- Marks a battery cell where it shows through an opening in the pack's case.
- Cell: 18.4 mm diameter, in a smooth plastic sleeve.
- The opening bares 105 degrees of its circumference and the first 32 mm from its end. Beyond that the cell runs under a case wall, with 0.2 mm of radial gap at the narrowest.
- The labelled cell slides sideways into the case.
- 300,000 a year.

A label on a round cell that slides into a case must be thin and must not spring open. Polyester film, 0.1 mm thick and self-adhesive, bends to the 9.2 mm radius and passes the 0.2 mm gap.

It covers 100 degrees, or 9.2 x 1.745 = 16 mm round the cell, so both long edges stay inside the 105 degrees that show. It is 28 mm long and starts 6.2 mm from the cell's end, so its last 2 mm lie under the case wall and that edge is covered. The flat blank is a plain rectangle, cut by a steel-rule die and rolled on by hand or in a jig.

The part in CadQuery (millimetres):

```python
"""Cell label. Round the cell's axis, which is x, and centred on -z; x = 0 is the label's end, 6.2 mm from the cell's end."""

import cadquery as cq

CELL_D = 18.4
LABEL_T = 0.1
CELL_LABEL_L = 28
CELL_LABEL_ARC = 100

label = (
    cq.Workplane("XZ")
    .moveTo(0, -CELL_D / 2 - LABEL_T)
    .rect(CELL_LABEL_L, LABEL_T, centered=False)
    .revolve(CELL_LABEL_ARC, (0, 0, 0), (1, 0, 0))
    .rotate((0, 0, 0), (1, 0, 0), -CELL_LABEL_ARC / 2)
)

result = label
```
